- Guides shielding gas round the wire of a 350 A MIG torch and takes the heat and spatter of the arc.
- Datum: shoulder of the insulating bush that carries it, z 0; z runs toward the work.
- Bush: 26 mm across at the shoulder, thread M22×1 from z 2 to 14.
- Live parts inside: a stem 12 mm across up to z 40, then a contact tip 8 mm across up to z 60, tapering to 5 mm at z 68.
- Gas comes out of the stem sideways at z 21.
- At least 4 mm of air to every live part, so that spatter doesn't bridge it soon.
- The torch works in corners, so the front should be slim.
- It is unscrewed by hand for cleaning.
- 500 a year, without spares.

Copper spreads the arc's heat along the whole length, and spatter knocks off it easily. The shape is round throughout, so it is turned from bar, bored and tapped, then tumbled to take off the edges that a hand meets.

The M22×1 thread has a 21 mm core, and I carry that bore straight on. It leaves 4.5 mm round the 12 mm stem. Outside, the body matches the bush at 26 mm, which gives a 2.5 mm wall, and 2 mm behind the thread.

From z 48 it tapers for access to corners, to 19 mm outside and 16 mm inside at the mouth. The tip's end still has 5.7 mm of air round it there. The nozzle ends at z 70, 2 mm past the tip, so the gas covers the tip's end. The thread is 16 mm deep, more than the bush needs, so the nozzle seats on the shoulder.

The model, in CadQuery:

```python
"""Gas nozzle. The bush's shoulder, z 0 in the brief, is at z 8 here."""

import cadquery as cq

LEAD_IN = 0.5

NECK_PITCH = 1
NOZZLE_THREAD = 22
NOZZLE_Z = 8
THREAD_DEPTH = 16
CORE = NOZZLE_THREAD - NECK_PITCH

# (radius, z) with z rising
outside = [(12.5, NOZZLE_Z), (13, NOZZLE_Z + LEAD_IN), (13, 56), (9.5, 78)]
inside = [
    (NOZZLE_THREAD / 2, NOZZLE_Z),
    (NOZZLE_THREAD / 2, NOZZLE_Z + THREAD_DEPTH),
    (CORE / 2, NOZZLE_Z + THREAD_DEPTH),
    (CORE / 2, 56),
    (8, 78),
]

result = (
    cq.Workplane("XZ")
    .polyline([*outside, *reversed(inside)])
    .close()
    .revolve(360, (0, 0, 0), (0, 1, 0))
)
```
